The vacuum motor in a robot's emptying dock needs a hood that holds it down and leads its air out. Take radii from the motor's axis and heights from the floor.

The motor weighs 1.1 kg. It is 104 mm across from z 45 to 75 and 68 across up to z 130, with a boss 34 across up to z 132, and blows out upward at z 75. A foam ring, 56 outside, 34 inside and 7 thick, lies on its top and should be squeezed to 5. A like ring, squeezed as much, carries the motor from z 40. The motor's mains leads leave through the middle of the ring.

The base ends at z 40 in a wall 118 across, with a branch 76 wide to the rear. Its posts, for 2.9 mm thread-forming screws, are at radius 65, at 20, 140, 220 and 340 degrees, the rear being 90. Behind, a felt filter's face stands 69.15 mm from the axis at z 40 and leans toward the motor by 0.6 degrees. Above, the dock's deck is at z 146; sideways there are 70 mm.

The motor runs at 230 V and 800 W in short bursts. 60,000 a year.

The hood encloses a mains motor, so I choose flame-retardant PP and mould it in one piece, open at the bottom and the rear.

It follows the base's wall and leaves more than 4 mm round the motor's wide part, so the air can get round to the back. There a snout, about 72 × 95 mm inside, spreads it over the felt. The snout's end is at 69.4 mm and leans with the mould's 0.6 degree draft, as the felt does. With the felt's face at 69.15 mm it would press in by only about 0.25 mm, which is too little to seal: the hood can shift 0.2 mm on its screws, and the moulded sizes of hood and dock can easily be 0.3 mm out, so a gap of 0.25 mm could open. I therefore ask the felt's designer to make it 5 mm thick instead of 4, with the added 1 mm toward the motor. Its face then stands at 68.15 mm, and the snout presses in by about 1.25 mm over its whole height, and still by 0.75 mm at worst. A longer snout wouldn't do instead, as the felt must also seal on the end of the base's wall below it.

The roof's underside is at z 135, which squeezes the foam ring to 5 mm. A short collar, 34 mm outside, enters the ring and keeps it centred, and ends 1 mm above the motor's boss; its 30 mm hole passes the leads. The top at 137.2 clears the deck by 8.8 mm.

Four ears, 3 mm thick, take the screws. The squeezed ring always pushes on the roof: with a foam that presses at 10 kPa, its 1555 mm² give 16 N. If the dock is turned over, the motor's 11 N comes on top, and the 27 N put under 8 N on each ear, which is little for such screws.

CAD program (build123d, mm):

```python
"""Motor hood. Its snout presses on the exhaust filter."""

import math
from build123d import *

DRAFT = 0.6
WALL = 2.2
CLEAR = 3.3
CHANNEL_TOP = 40
VACUUM_Z, CUSHION_T, HOOD_EAR_R, HOOD_EAR_T, HOOD_ANGLES = (45, 130), 5, 65, 3, (20, 140, 220, 340)  # the cushions as squeezed
HOOD_D, SNOUT_W, SNOUT_END = 118, 76, 69.4


def disc(at, d):
    return Face(Wire.make_circle(d / 2, Plane((*at, 0))))


def discs(points, d):
    return [disc(p, d) for p in points]


def slot(a, b, w):
    a, b = Vector(*a), Vector(*b)
    along = (b - a).normalized() * (w / 2)
    side = Vector(-along.Y, along.X)
    return Face(Wire([Edge.make_line(a - side, b - side), Edge.make_three_point_arc(b - side, b + along, b + side),
                      Edge.make_line(b + side, a + side), Edge.make_three_point_arc(a + side, a - along, a - side)]))


def polar(r, angle, at=(0, 0)):
    return at[0] + r * math.cos(math.radians(angle)), at[1] + r * math.sin(math.radians(angle))


def prism(outline, start, end, draft=DRAFT, axis="z"):
    """The outline, (x, y), (x, z) or (y, z), at start on the axis, extruded to end and narrowing by the draft."""
    plane, sign = {"z": (Plane.XY, 1), "y": (Plane.XZ, -1), "x": (Plane.YZ, 1)}[axis]
    base, way = plane.offset(sign * start), plane.z_dir * (sign * (end - start))
    solid = Solid.extrude(outline.moved(base.location), way)
    if not draft:
        return solid
    walls = [f for f in solid.faces() if abs(f.normal_at().dot(plane.z_dir)) < 0.5]
    return solid.draft(walls, Plane(base.origin, z_dir=way), draft)


def pad(outlines, start, end, draft=DRAFT, axis="z", mode=Mode.ADD):
    add([prism(o, start, end, draft, axis) for o in (outlines if isinstance(outlines, list) else [outlines])], mode=mode)


def cut(outlines, start, end, draft=DRAFT, axis="z"):
    pad(outlines, start, end, draft, axis, Mode.SUBTRACT)


def holes(points, d, start, end, axis="z"):
    cut(discs(points, d), start, end, 0, axis)


def hood_outline(inset, end):
    """Round the vacuum motor, with a snout toward the exhaust filter."""
    r, half = HOOD_D / 2 - inset, SNOUT_W / 2 - inset
    y = math.sqrt(r**2 - half**2)
    corners = [(half, y), (half, end), (-half, end), (-half, y)]
    return Face(Wire([*(Edge.make_line(a, b) for a, b in zip(corners, corners[1:])), Edge.make_three_point_arc((-half, y), (0, -r), (half, y))]))


def hood_rooms():
    seat = VACUUM_Z[1] + CUSHION_T
    return [prism(hood_outline(WALL, SNOUT_END + 9), CHANNEL_TOP, seat), prism(disc((0, 0), 30), seat - 2, seat + WALL)]


seat = VACUUM_Z[1] + CUSHION_T
inside, cable_hole = hood_rooms()
with BuildPart() as hood:
    pad(hood_outline(0, SNOUT_END), CHANNEL_TOP, seat + WALL)
    pad([slot(polar(HOOD_EAR_R, a), polar(55, a), 12) for a in HOOD_ANGLES], CHANNEL_TOP, CHANNEL_TOP + HOOD_EAR_T)
    add(inside, mode=Mode.SUBTRACT)
    pad(disc((0, 0), 34), seat, seat - 2, 0)
    add(cable_hole, mode=Mode.SUBTRACT)
    holes([polar(HOOD_EAR_R, a) for a in HOOD_ANGLES], CLEAR, CHANNEL_TOP, CHANNEL_TOP + HOOD_EAR_T)

result = hood.part
```
